Inside a robot vacuum, this duct leads air and dirt from a slot in the floor pan up to the dust cup. Heights are from the ground; the slot's centre is the plan datum, with x forward and y across.

- The pan is 2.2 mm thick, its upper face at 15.2 mm. Its slot measures 9.7 x 114.2 mm, the long side across.
- Two rubber lips of L section, 1 mm thick and 114 mm long, hang through the slot, leaving 7.5 mm between them. Their heads lie on the pan, reaching 4.5 mm outward from that gap, and this part must hold them down.
- Countersunk holes for 2.9 x 9.5 mm screws, driven from below, lie at y = ±63.
- The cup's inlet, 8.3 x 75 mm, is centred over the slot, its long side across, and faces down at 33 mm. A foam seal needs a 2 mm gap and a land 3 mm wide.
- The opening round the inlet is 15.7 x 82.4 mm.
- 6 l/s of air must carry 1 mm sand, which falls at 6.7 m/s.
- 30,000 a year.

Sand drops out wherever the air slows below 6.7 m/s, so the passage may only narrow on its way up. It starts at 7.5 x 110 mm, where 6 l/s makes 7.3 m/s, and ends at 7.3 x 74 mm, just inside the cup's inlet, with 11 m/s. Above a short straight mouth the sides slope inward evenly, without a ledge.

ABS, moulded, gives this shape in one piece with a core from below. The long walls are 3 mm thick and the sloping end walls 2.5 mm. The top edge at 31 mm is 3 mm wide all round, so it is also the land for the seal.

A sole 2.4 mm thick stands on the pan. Its recesses are 0.85 mm deep for lip heads of 1 mm, so the two screws clamp the rubber by 0.15 mm and the lips need no glue. A small spigot at each end fits into the slot between the lips and closes the gap there. The screws thread into two bosses on the sole, at y = ±63.

CAD program (build123d, mm):

```python
"""Nozzle. It stands on the floor pan and clamps the heads of both lips. z = 0 is the ground; the slot's centre lies at x = 25, y = 0."""

import math
from build123d import *

WALL = 2.2  # thickness of the floor pan
DRAFT, CORE_DRAFT = 0.7, 0.55  # degrees
BOSS_D = 6
PILOT_D = 2.3
EAR_D = 9.4
FLOOR_GAP = 13  # clears a door threshold of half an inch
FLOOR_Z = FLOOR_GAP + WALL
CUP_X = -2
WELL_FLOOR_Z = 33
PORT_OFFSET = 27
INLET_SIZE = (7.3, 74)
PORT_LAND = 3
GASKET_T, GASKET_SQUEEZE = 3, 1  # the foam seal's free thickness and its squeeze
PORT_Z = WELL_FLOOR_Z - GASKET_T + GASKET_SQUEEZE
INLET_X = CUP_X + PORT_OFFSET
MOUTH_SIZE, SOLE_T, SOLE_W, NOZZLE_SCREW_Y = (7.5, 110), 2.4, 21, 63
LIP_T, LIP_HEAD_W, LIP_LENGTH, LIP_SQUEEZE = 1, 4.5, 114, 0.15
SIDES = (1, -1)  # left, right
UP = (Align.CENTER, Align.CENTER, Align.MIN)
CUT = Mode.SUBTRACT


def lean(height, angle=DRAFT):
    """How far a drafted face moves over that height."""
    return abs(height) * math.tan(math.radians(angle))


def both(x, y):
    """A place on the left side and its mirror image."""
    return [(x, side * y) for side in SIDES]


def post(d, foot, end, mode=Mode.ADD, draft=DRAFT):
    """A round boss or hole from height foot to height end: d across at its end, wider by the draft at its foot."""
    wide = d + 2 * lean(end - foot, draft)
    low, high = (wide, d) if end > foot else (d, wide)
    with Locations((0, 0, min(foot, end))):
        if draft:
            Cone(low / 2, high / 2, abs(end - foot), align=UP, mode=mode)
        else:
            Cylinder(d / 2, abs(end - foot), align=UP, mode=mode)


def turned(points, mode=Mode.ADD):
    """A half section of (radius, height) points, revolved about z at each location."""
    with BuildPart() as feature:
        with BuildSketch(Plane.XZ):
            Polygon(*points, align=None)
        revolve(axis=Axis.Z)
    add(feature.part, mode=mode)


def bore(d, mouth, end, lead=0.3, mode=CUT, taper=0):
    """A hole with a lead-in at its mouth; it is plain, or narrows by the taper."""
    turned([(0, mouth), (d / 2 + lead, mouth), (d / 2, mouth + math.copysign(lead, end - mouth)), (d / 2 - lean(end - mouth, taper), end),
            (0, end)], mode)


def pilot(d, mouth, end, mode=CUT):
    """The cored hole for a thread-forming screw: d across at half the screw's grip."""
    bore(d + 0.06, mouth, end, mode=mode, taper=CORE_DRAFT)


def prism(sketch, foot, end, mode=Mode.ADD, draft=DRAFT):
    """The sketch at height foot, narrowing by the draft toward height end."""
    with BuildPart() as feature:
        extrude(sketch, abs(end - foot), dir=(0, 0, 1), taper=draft)
        if end < foot:
            mirror(about=Plane.XY, mode=Mode.REPLACE)
    add(feature.part.moved(Location((0, 0, foot))), mode=mode)


def plate(sketch, z0, z1, mode=Mode.ADD):
    """The sketch between two heights, with square edges."""
    prism(sketch, min(z0, z1), max(z0, z1), mode, 0)


def oblong(size, at=(0, 0), r=0, grow=0):
    """Sketch of a rectangle, with round corners if r is given."""
    with BuildSketch() as sketch, Locations(at):
        if r:
            RectangleRounded(size[0] + 2 * grow, size[1] + 2 * grow, r + grow)
        else:
            Rectangle(size[0] + 2 * grow, size[1] + 2 * grow)
    return sketch.sketch


def between(x0, x1, y0, y1, r=0, grow=0):
    """Sketch of a rectangle, given by its sides."""
    return oblong((abs(x1 - x0), abs(y1 - y0)), ((x0 + x1) / 2, (y0 + y1) / 2), r, grow)


def level(sketch, z):
    """The sketch as a loft section at that height."""
    return sketch.face().moved(Location((0, 0, z)))


def nozzle_funnel(depth):
    """The funnel from the floor slot to the cup's inlet, so far under its outside."""
    grow, drop = PORT_LAND - depth, depth / 3
    rows = [(FLOOR_Z, MOUTH_SIZE, grow + 0.05), (FLOOR_Z + SOLE_T + 1 - drop, MOUTH_SIZE, grow), (PORT_Z - drop, INLET_SIZE, grow - 0.02)]
    with BuildPart() as funnel:
        loft([level(oblong(size, (INLET_X, 0), 2, more), z) for z, size, more in rows], ruled=True)
    return funnel.part


with BuildPart() as nozzle:
    add(nozzle_funnel(0))
    plate(oblong((SOLE_W, 2 * NOZZLE_SCREW_Y + EAR_D), (INLET_X, 0), 4), FLOOR_Z, FLOOR_Z + SOLE_T)
    for x, y in both(INLET_X, (MOUTH_SIZE[1] + LIP_LENGTH) / 4):  # spigots that enter the pan's slot, between the lips
        plate(oblong((MOUTH_SIZE[0], (LIP_LENGTH - MOUTH_SIZE[1]) / 2 - 0.2), (x, y), 0.5), FLOOR_GAP + 0.3, FLOOR_Z)
    add(nozzle_funnel(PORT_LAND), mode=CUT)
    plate(oblong(INLET_SIZE, (INLET_X, 0), 2, -0.02), PORT_Z - PORT_LAND / 3, PORT_Z, CUT)
    for side in SIDES:
        near = INLET_X + side * MOUTH_SIZE[0] / 2
        plate(between(near, near + side * (LIP_HEAD_W + 0.3), -LIP_LENGTH / 2 - 0.2, LIP_LENGTH / 2 + 0.2), FLOOR_Z,
              FLOOR_Z + LIP_T - LIP_SQUEEZE, CUT)
    with Locations(*both(INLET_X, NOZZLE_SCREW_Y)):
        post(BOSS_D, FLOOR_Z + 1, FLOOR_GAP + 12)
        pilot(PILOT_D, FLOOR_Z, FLOOR_GAP + 10.4)

result = nozzle.part
```
